This is the first moving link of a six-axis arm: it turns on the upright swivel joint and carries the shoulder joint. Fifty a year, with tooling kept cheap.

Origin where the two axes cross. Below, a torque sensor of 141 mm diameter meets the link 104 mm under the origin, with twelve M5 screws and one 4 mm locating pin on a 131 mm circle. The screws can only be driven upward. A fixed flange lies 120 mm under the origin; leave a seam. The fixed foot round it has a zero groove, a quarter turn clockwise from the shoulder's side as seen from above; the link needs a mark to match.

To one side, the shoulder drive's flange, 164 mm across, seats 76 mm from the swivel axis. It has twelve M4 screws on 153 mm and two 3.5 mm pins on the same circle. Its 143 mm body enters the link, and the drive reaches 54 mm past the swivel axis, with plugs and cables behind it that we must be able to reach. Cables also come up through the swivel.

The shoulder peaks at 415 N m. People work beside the arm, so no sharp edges.

A hollow, rounded elbow with two precise seats, at fifty a year, suits a sand casting with one core. I take A356, heat treated, with 6 mm walls. Seats and rims are then milled.

Two bodies blend into each other: a neck of 75 mm radius down to the swivel, and a bulb that holds the shoulder drive. The bulb is open at the back, facing up at 43°. That opening lets a hand reach the drive's plugs, supports the core in the mould, and has four lugs with M3 threads for a light cover.

At 415 N m the neck, 75 mm outside and 69 inside in radius, sees about 4.4 MPa; the walls are set by casting, not by strength. The sensor's screws come from below, so the turret has blind M5 threads, 12 mm deep. Each pulls 4 × 415 / (12 × 0.131) = 1,060 N at most. The neck ends 119 mm under the origin, for a 1 mm seam. A machined band there carries a zero mark.

Milling leaves sharp outer edges, which the brief forbids, so each is broken by 0.5 mm. The shoulder's rim and the back opening are rounded. The neck's end and the band's upper end are bevelled: the band is only 0.5 mm deep, and the bevel takes up its whole step.

CAD program (build123d, mm):

```python
"""Turret, drawn upside down: +z points down to the swivel, +x to the shoulder drive's flange."""

import functools
import math
from types import SimpleNamespace as Sizes
from build123d import *

PITCH = {2: 0.4, 2.5: 0.45, 3: 0.5, 4: 0.7, 5: 0.8, 6: 1.0, 8: 1.25, 10: 1.5, 12: 1.75}
CLEARANCE = {2: 2.4, 2.5: 2.9, 3: 3.4, 4: 4.5, 5: 5.5, 6: 6.6, 8: 9, 10: 11, 12: 13.5}
SLIP = 0.05  # how much wider a bore is than the sensor in it
LEAD_IN = 0.5
EDGE = 0.5  # what the milled outer edges are rounded or bevelled by


def screws(m, length, count=0, circle=0, phase=0):
    return Sizes(m=m, length=length, count=count, circle=circle, phase=phase)


SHOULDER_HEIGHT = 275
LARGE = Sizes(
    size=32, large=True, shift=0, bearing_d=116, raceway_d=84, bearing_h=18, sensor_d=141, sensor_h=16, body_d=120, floor_h=14, floor_hole=110, from_behind=True,
    spline_d=110, cup_d=82, case_bore=86, boss_d=60, pilot=(31, 3), stator_d=85, gap_d=56, case_d=100, ball=(30, 42, 7), brake_d=100, disc_d=68, cord=1.5, lead_d=7,
    shaft_bore=25, wave_seat=28, rotor_seat=33, collar_d=37, tube_bore=20, tube_d=23, tube_head=26, ring_d=40, seal=(24, 32, 4), socket=(12, 7, 22),
    z_boss=-30, z_spline=-40, z_nose=-42, z_case=-60, z_skirt=-66, z_lip=-62, z_core=(-75, -101), z_step=-77, z_end=-106, z_shield=-114, z_brake=-126, z_encoder=-133,
    main=screws(5, 65, 12, 100), main_depth=12, bearing=None, hub=screws(8, 35, 10, 48, 18), link=screws(5, 20, 12, 131), pin_angle=15,
    retainer=screws(3, 8, 3, 50), brake=screws(3, 25, 3, 93, 90))
SHOULDER_DRIVE = Sizes(large=True, body_d=143, spline_d=135, z_case=-73, z_step=-94)
LINK_PIN = Sizes(d=4, length=12, head=5, hole=4.02)  # it clocks a link on its sensor
PIN_D, PIN_LENGTH = 3.5, 16
SHOULDER_RING = Sizes(drive=SHOULDER_DRIVE, flange_h=16, pilot_d=SHOULDER_DRIVE.body_d, seat=11, screws=screws(4, 12, 12, 153, 15), pins=(90, 270))
SEAM = 1
WALL, STOCK, CORE_PRINT = 6, 2, 30
CAST_PLAY = 3  # between a drive and a face that stays as cast
SWIVEL_Z = 155
RING_X = 92
TURRET_RINGS = [(76, 0, 0, 82), (42, 1, 10, 86), (-5, 4, 22, 96), (-40, -20, 43, 86)]
ELBOW_RINGS = [(76, 0, 0, 82), (42, 0, 9, 83), (-9, 4, 22, 95), (-46, -23, 41, 83)]
WRIST_RINGS = [(84, 0, 0, 59), (63, -1, 9, 60), (26, -6, 33, 73), (-5, -39, 60, 80)]
TURRET_NECK = [(75, 30), (75, 130)]
BLENDS = {"turret": 12, "elbow": 16, "wrist": 18}
NECK_BANDS, BAND_H = {"turret": 149, "elbow": 121}, 10  # machined round each neck's end
ZERO_MARK = Sizes(w=2, deep=0.5, groove=6, groove_y=-97, groove_h=15)  # the swivel's: a line on the turret's band, a groove in the foot
CAPS = {"turret": (*TURRET_RINGS[-1][:2], 223, 85.5, 35), "elbow": (*ELBOW_RINGS[-1][:2], 221, 82.5, 29), "wrist": (*WRIST_RINGS[-1][:2], 240, 79.5, 92),
        "shoulder": (215, -5, -13, 75, 62), "upper": (209, 713, 19, 64.5, 36), "forearm": (39, 502, 9, 49.5, 27)}
CAP_INSET = 9.5
CAP_SCREW = screws(3, 10)
FLIP = Rot(180, 0, 0)


def facing(point, way, across=None):
    """A place whose z points along way."""
    return Plane(point, x_dir=across, z_dir=way).location


def section(points):
    """Half the section of a round piece, from (diameter, z); a third number chamfers that corner."""
    plain, out = [Vector(p[0] / 2, 0, p[1]) for p in points], []
    for k, (p, here) in enumerate(zip(points, plain)):
        out += [here + (near - here).normalized() * p[2] for near in (plain[k - 1], plain[(k + 1) % len(plain)])] if len(p) == 3 else [here]
    return Face(Wire.make_polygon(out))


def turned(points, at=Location()):
    return at * Solid.revolve(section(points), 360, Axis.Z)


def tube(outer, inner, z0, z1):
    return [(inner, z0), (outer, z0), (outer, z1), (inner, z1)]


def bolt_circle(pattern, z=0, down=False):
    return [Rot(0, 0, pattern.phase + 360 * k / pattern.count) * Pos(pattern.circle / 2, 0, z) * (FLIP if down else Location()) for k in range(pattern.count)]


def cut(tool, places):
    add([at * tool for at in places], mode=Mode.SUBTRACT)


def holes(places, d, depth):
    cut(turned(tube(d, 0, -depth, 0)), places)


def tapped(places, m, depth):
    """Blind threads, with the tap drill's run-out and point under them."""
    core, end = round(m - PITCH[m] + 0.01, 1), depth + 2 * PITCH[m]
    cut(turned([(0, 0), (m, 0), (m, -depth), (core, -depth), (core, -end), (0, -end - 0.3 * core)]), places)


def case_pins(mount, z):
    return [Rot(0, 0, a) * Pos(mount.screws.circle / 2, 0, z) for a in mount.pins]


def link_pin(s, z):
    """Its x runs round the joint."""
    return Rot(0, 0, s.pin_angle) * Pos(s.link.circle / 2, 0, z) * Rot(0, 0, 90)


def slant(x, z, tilt):
    """A plane that faces tilt degrees from +x toward +z."""
    a = math.radians(tilt)
    return Plane((x, 0, z), x_dir=(math.sin(a), 0, -math.cos(a)), z_dir=(math.cos(a), 0, math.sin(a)))


def through_rings(rings, less=0):
    return Solid.make_loft([Wire.make_circle(r - less, slant(x, z, tilt)) for x, z, tilt, r in rings])


def waisted(points, less=0):
    """A round body along z whose outline flows through (radius, z)."""
    line = [Vector(r - less, 0, z) for r, z in points]
    skin = Edge.make_spline(line) if len(line) > 2 else Edge.make_line(*line)
    ends = Wire.make_polygon([line[-1], (0, 0, line[-1].Z), (0, 0, line[0].Z), line[0]], close=False)
    return Solid.revolve(Face(Wire([skin, *ends.edges()])), 360, Axis.Z)


def blended(a, b, radius):
    both = a.fuse(b)
    on = lambda solid, edge: min(face.distance_to(edge @ 0.37) for face in solid.faces()) < 0.001
    return both.fillet(radius, [edge for edge in both.edges() if on(a, edge) and on(b, edge)])


def bulb(rings, less=0):
    """The rings' body, run on past both its faces."""
    (x0, _, _, r0), (x, z, tilt, r) = rings[0], rings[-1]
    beyond = slant(x, z, tilt).offset(-6).origin
    return through_rings([(x0 + 34, 0, 0, r0), *rings, (beyond.X, beyond.Z, tilt, r - 1)], less)


def behind(solid, plane):
    return solid.split(plane, Keep.BOTTOM)


def drive_seat(at, mount):
    """Where a casting takes a joint drive."""
    face, depth = -mount.flange_h, 14 if mount.drive.large else 12
    return Sizes(at=at, mount=mount, drive=None, face=Plane(at).offset(face), inside=Plane(at).offset(face - depth), depth=depth,
                 cut=[(0, face), (mount.pilot_d + 1, face), (mount.pilot_d, face - LEAD_IN), (mount.pilot_d, face - depth - 1), (0, face - depth - 1)],
                 core=tube(mount.pilot_d - 2 * STOCK, 0, face - depth - 3, face + CORE_PRINT))


def link_seat(at, drive, face, mouth=None):
    """Where a casting is screwed to the torque sensor of a joint drive. With no mouth the pilot begins at the face; where screws' heads bear on the floor, its back is faced."""
    s, top = drive, drive.sensor_h
    back, pilot = top + s.floor_h, s.sensor_d + SLIP
    way_in = [(mouth, face), (mouth, top - 4), (pilot, top - 4, LEAD_IN)] if mouth else [(pilot + 2 * LEAD_IN, face), (pilot, face + LEAD_IN)]
    faced = [(s.floor_hole, back + 4)] if s.from_behind else [(s.floor_hole, back), (s.sensor_d + 2, back), (s.sensor_d + 2, back + 4)]
    step = [(mouth - 2 * STOCK, top - 4 - STOCK), (pilot - 2 * STOCK, top - 4 - STOCK)] if mouth else []
    return Sizes(at=at, mount=None, drive=s, face=Plane(at * Pos(0, 0, face) * FLIP), inside=Plane(at * Pos(0, 0, back + STOCK) * FLIP), z=face, mouth=mouth,
                 cut=[(0, face), *way_in, (pilot, top), (s.floor_hole, top), *faced, (0, back + 4)],
                 core=[(0, face - CORE_PRINT), ((mouth or pilot) - 2 * STOCK, face - CORE_PRINT), *step, (pilot - 2 * STOCK, top - STOCK),
                       (s.floor_hole - 2 * STOCK, top - STOCK), (s.floor_hole - 2 * STOCK, back + 6), (0, back + 6)])


def cap_seat(name):
    return slant(*CAPS[name][:3])


def cap_screws(name):
    return bolt_circle(screws(3, 0, 4, 2 * (CAPS[name][3] - CAP_INSET), 0 if name == "wrist" else 45))


def along_x(x, z=0):
    return facing((x, 0, z), (1, 0, 0), (0, 0, -1))


def along_z(z, way=1):
    return facing((0, 0, z), (0, 0, way), (1, 0, 0))


def cored(room, seats, caps, lugs=(), free=()):
    """The sand core: the room, less the lugs for the caps' screws, with a print through each opening. Free: where no lug may stand."""
    with BuildPart() as core:
        add(room)
        for name in caps:
            seat, radius = cap_seat(name), CAPS[name][3]
            split(bisect_by=seat.offset(4), keep=Keep.BOTTOM)
            add(turned(tube(2 * (radius - WALL - 5), 0, 3, CORE_PRINT), seat.location))
            with BuildSketch(seat.offset(-15)):
                with Locations(*cap_screws(name)), Locations((14, 0)):
                    SlotOverall(40, 12)
            extrude(amount=15 + CORE_PRINT, mode=Mode.SUBTRACT)
        for seat in seats:
            add(turned(seat.core, seat.at))
        if lugs:
            add(lugs, mode=Mode.SUBTRACT)
        if free:
            add(free)
    return core.part


def bulb_casting(name, rings, neck, ring_seat, neck_seat, free=()):
    room = behind(bulb(rings, WALL), ring_seat.inside).fuse(behind(waisted(neck, WALL), neck_seat.inside))
    seats = [ring_seat, neck_seat]
    return Sizes(skin=blended(bulb(rings), waisted(neck), BLENDS[name]), core=cored(behind(room, neck_seat.inside), seats, [name], free=free), seats=seats, caps=[name])


@functools.cache
def turret_casting():
    s, ring = SHOULDER_DRIVE, drive_seat(along_x(RING_X), SHOULDER_RING)
    motor_room = turned(tube(s.spline_d + 2 * CAST_PLAY, 0, s.z_step - CAST_PLAY, s.z_case), ring.at)
    return bulb_casting("turret", TURRET_RINGS, TURRET_NECK, ring, link_seat(along_z(SHOULDER_HEIGHT - SWIVEL_Z, -1), LARGE, SEAM), [motor_room])


def mount_depth(mount):
    """How deep the threads for a gear case's screws go."""
    return mount.screws.length - (mount.flange_h - mount.seat) + 2


def machined(casting):
    """Faces, bores and holes of a casting."""
    add(casting.skin)
    for face in [seat.face for seat in casting.seats] + [cap_seat(name) for name in casting.caps]:
        split(bisect_by=face, keep=Keep.BOTTOM)
    rims = faces().filter_by(GeomType.PLANE).sort_by(Axis.Z)[:-1]  # the neck's end is bevelled with its band
    fillet([edge for rim in rims for edge in rim.edges()], EDGE)
    add(casting.core, mode=Mode.SUBTRACT)
    for seat in casting.seats:
        add(turned(seat.cut, seat.at), mode=Mode.SUBTRACT)
        if seat.mount:
            tapped([seat.at * at for at in bolt_circle(seat.mount.screws, -seat.mount.flange_h)], seat.mount.screws.m, mount_depth(seat.mount))
            holes([seat.at * at for at in case_pins(seat.mount, -seat.mount.flange_h)], PIN_D, PIN_LENGTH / 2 + 1)
            continue
        s = seat.drive
        places = [seat.at * at for at in bolt_circle(s.link, s.sensor_h, down=True)]
        if s.from_behind:
            tapped(places, s.link.m, 12)
        else:
            holes(places, CLEARANCE[s.link.m], s.floor_h)
        holes([seat.at * link_pin(s, s.sensor_h) * FLIP], LINK_PIN.hole, s.floor_h + STOCK)
    for name in casting.caps:
        tapped([cap_seat(name).location * at for at in cap_screws(name)], CAP_SCREW.m, 8.5)


def neck_band(name, seat):
    """The band, with a bevel at the neck's end and another up to the cast skin."""
    d = NECK_BANDS[name]
    add(turned([(d - 2 * EDGE, 0), (d, -EDGE), (d, -BAND_H), (d + 10, -BAND_H - 5), (d + 10, 0)], seat.face.location), mode=Mode.SUBTRACT)


def zero_mark():
    """The middle of its floor; z points outward, and x along it."""
    z = SHOULDER_HEIGHT - SWIVEL_Z - SEAM - BAND_H / 2
    return facing((0, NECK_BANDS["turret"] / 2 - ZERO_MARK.deep, z), (0, 1, 0), (0, 0, 1))


with BuildPart() as turret:
    machined(turret_casting())
    neck_band("turret", turret_casting().seats[1])
    with BuildSketch(Plane(zero_mark())):
        SlotOverall(BAND_H - 2, ZERO_MARK.w)
    extrude(amount=1, mode=Mode.SUBTRACT)

result = turret.part
```
